One of two doors that close the control gear above a machine's work space. Datum: pivot axis, x toward the free edge; z = 0 at the lower pivot lug's underside.

- Lugs 14 wide and 12 thick reach back from the axis to the frame: z = 0 to 12 and 574.5 to 586.5. The door hangs on a 1.6 mm washer on the upper one. Pivot screws have 8 mm shoulders.
- Cover the opening from z = 33 to 548 with at least 25 overlap.
- Post at x = -15; the next door starts at x = 667.5. The outer face is 10 in front of the axis, the frame rails 16 behind it.
- A 20 mm magnet meets the door's back at x = 622, z = 13, 8.5 in front of the axis.
- It opens to 95 degrees. A 100 N pull at the open edge puts up to 520 N on the pivots.
- A stiffener is welded on inside.
- Indoor, coated; hands touch the edges. 12 a year.

A large light door with pivots at top and bottom suits a folded pan. I cut it from 1.5 mm DC01, which the magnet holds, and bend all four edges back 20 mm. It is 672.5 × 593 mm, with 5 mm to the post and to the next door, and weighs about 5.2 kg.

The top and bottom flanges carry the pivots in 8.3 mm holes. If one flange took all 520 N, the bearing pressure would be 520 / (8 × 1.5) = 43 MPa, which the sheet stands without a bush.

The side flanges end 18 mm short of the corners. As the door opens, the flange beside the pivot swings round behind the axis, where the lugs are. Full-length flanges would strike them; these clear the lower lug by 2.6 mm. The flanges also stop 6 mm in front of the frame rails. Cut edges are broken by 0.3 mm for hands, and the door is powder coated after welding.

CAD program (build123d, mm):

```python
"""Front door: a folded pan, pivot on x = 0. Here z = 0 is the door's middle, 293.1 above the lower lug's underside, and y runs inward from the outer face, so that the pivot axis is at y = 10."""

import math
from build123d import *

DOWN = (0, 0, -1)
PY = (0, 1, 0)
CUT = Mode.SUBTRACT


def pair(half, middle=0):
    return [middle - half, middle + half]


CLEAR = {3: 3.4, 4: 4.5, 5: 5.5, 6: 6.6, 8: 9, 10: 11, 12: 13.5}
WIDTH = 1600
POST = 120
CROSS_SPAN = WIDTH - 2 * POST
SHEET = 1.5
EDGE_BREAK = 0.3  # on the cut edges that a hand meets
DOOR_DEEP = 20
DOOR_GAP = 5
PIVOT_IN = 10
PIVOT_D = 8
TOP_DOOR_Z = (1962, 2555)
FRONT_DOOR = (CROSS_SPAN - 3 * DOOR_GAP) / 2
LOCK_IN = 95
LOCK_Z = 2013
FLANGE_SHORT = 18  # the side flanges of doors and panels end so far from the corners
SWITCH_AT = (13, 297)
DOOR_TARGET_IN = 12


def rods(d, starts, way, length, mode=Mode.ADD):
    with Locations(*[Plane(start, z_dir=way) for start in starts]):
        Cylinder(d / 2, length, align=(Align.CENTER, Align.CENTER, Align.MIN), mode=mode)


def holes(d, starts, way, depth):
    rods(d, starts, way, depth, CUT)


def rounded_path(points, radii):
    """Lines through the points, with an arc of the given radius at each point between the ends."""
    edges, last = [], points[0]
    for before, corner, after, radius in zip(points, points[1:], points[2:], radii):
        first, second = (corner - before).normalized(), (after - corner).normalized()
        short = radius * math.tan(math.radians(first.get_angle(second)) / 2)
        if (corner - first * short - last).length > 1e-6:
            edges.append(Edge.make_line(last, corner - first * short))
        last = corner + second * short
        if short > 1e-6:
            edges.append(Edge.make_tangent_arc(corner - first * short, first, last))
    return edges, last


def outline(corners):
    """A face through corners (a, b) or (a, b, radius)."""
    if sum(a[0] * b[1] - a[1] * b[0] for a, b in zip(corners, corners[1:] + corners[:1])) < 0:
        corners = corners[::-1]
    points, radii = [Vector(*corner[:2]) for corner in corners], [sum(corner[2:]) for corner in corners]
    _, start = rounded_path(points[-2:] + points[:1], radii[-1:])
    edges, _ = rounded_path([start, *points, points[0]], radii)
    return Face(Wire(edges))


def prism(face, axis, span, mode=Mode.ADD):
    """A face drawn as (y, z), (x, z) or (x, y), extruded along axis X, Y or Z over span."""
    plane = {"X": Plane.YZ.offset(span[0]), "Y": Plane.XZ.offset(-span[1]), "Z": Plane.XY.offset(span[0])}[axis]
    extrude(plane * face, span[1] - span[0], dir=plane.z_dir, mode=mode)


def bent(line, t, r=None):
    """The section of a bent sheet whose metal lies t to the left of line; inside radius r, or t."""
    r, ways = r or t, [(Vector(*b) - Vector(*a)).normalized() for a, b in zip(line, line[1:])]
    near, far = [], []
    for point, first, second in zip(line, ways[:1] + ways, ways + ways[-1:]):
        turn = first.cross(second).Z
        other = Vector(*point) + Vector(0, 0, 1).cross(first + second) * t / (1 + first.dot(second))
        radii = (0, 0) if abs(turn) < 1e-6 else (r + t, r) if turn > 0 else (r, r + t)
        near.append((*point, radii[0]))
        far.append((other.X, other.Y, radii[1]))
    return outline(near + far[::-1])


def break_edges(sheet, t, size):
    """Chamfers both sides of the outline and windows of a sheet t thick; a size of 0 leaves it as cut."""
    if size:
        cut = sheet.faces().filter_by(lambda face: 2 * face.area < t * face.outer_wire().length)
        rim = set(cut.edges())
        chamfer([edge for face in sheet.faces() if face not in cut for edge in face.edges() if edge in rim and not edge.is_closed], size)


def folded(line, t, axis, span, edge_break, r=None):
    """Adds a bent sheet, its cut edges broken."""
    with BuildPart() as sheet:
        prism(bent(line, t, r), axis, span)
        break_edges(sheet, t, edge_break)
    add(sheet.part)


def lock_section(play, at=(0, 0)):
    with BuildSketch() as section:
        with Locations(at):
            Circle((19 + play) / 2)
            Rectangle(16 + play, 30, mode=Mode.INTERSECT)
    return section.sketch


edge_break = EDGE_BREAK
width = FRONT_DOOR
z = TOP_DOOR_Z
edge_break = edge_break
lock = False
target = False

left, right, top, corner = -PIVOT_IN, width - PIVOT_IN, (z[1] - z[0]) / 2, 2 * SHEET
with BuildPart() as door:
    folded([(DOOR_DEEP, top), (0, top), (0, -top), (DOOR_DEEP, -top)], SHEET, "X", (left + corner, right - corner), edge_break)
    folded([(left, DOOR_DEEP), (left, 0), (right, 0), (right, DOOR_DEEP)], SHEET, "Z", pair(top - FLANGE_SHORT), edge_break)
    holes(PIVOT_D + 0.3, [(0, PIVOT_IN, top)], DOWN, 2 * top)
    if lock:  # it hangs the other way up, pivot on the right
        prism(lock_section(0.2, (right - LOCK_IN, sum(z) / 2 - LOCK_Z)), "Y", (0, SHEET), CUT)
    if target:
        holes(CLEAR[5], [(right - DOOR_TARGET_IN, 0, SWITCH_AT[1] - sum(z) / 2)], PY, SHEET)

result = door.part
```
